- Job: the moving half of an end stop. It hangs under the turning head of a load balancer arm and runs against a rubber-like buffer at each end of the swing.
- Above it: a flat plate, 30 thick, with two M12 screws 40 apart across the radius, their middle 290 from the slew axis. They reach 18 below the plate.
- Buffers: 35 in diameter, axis 282.5 from the slew axis and 49 below the plate. At the end of the swing their faces stand 35 either side of the dog's middle.
- Inward, fixed screw heads reach out to 262 from the slew axis.
- Load: 60 J per stop. If the buffer gives 20 mm, that peaks at about 6 kN.
- Indoors, dusty.
- 60 a year.

The dog is a plain block, because both buffers meet flat, parallel flanks. The buffer positions fix its width at 70. A height of 68 covers the buffer's lower edge, at 49 + 17.5 = 66.5. Along the radius I make it 50 and place it from 265 to 315: that clears the screw heads by 3 and covers the buffer from 265 to 300.

Sawn bright bar in S355 gives these faces without milling; only two M12 holes are drilled and tapped, 24 deep for 18 of screw.

The 6 kN acts 49 below the joint, or 294 N m. Tilting about the block's edge, the far screw is 55 away and sees about 5.3 kN. Two M12 at 35 kN each, with a friction of 0.15, also hold 10.5 kN against sliding, so no dowel is needed.

The model, in CadQuery:

```python
"""Slew dog. The origin is the middle of its top face, 290 from the slew axis; X runs along the radius, Z up."""

import cadquery as cq

DOG_H = 68  # the dog's height
DOG_L = 50
DOG_W = 70
M = 12
PITCH = 1.75
CORE = 10.2
DEPTH = 24
RUN = DEPTH + 3 * PITCH  # how deep the core drill goes

DOG_SCREWS = [(0, -20), (0, 20)]

result = (
    cq.Workplane("XY")
    .rect(DOG_L, DOG_W)
    .extrude(-DOG_H)
    .pushPoints(DOG_SCREWS)
    .hole(CORE, RUN)
    .pushPoints(DOG_SCREWS)
    .hole(M, DEPTH)
)
```
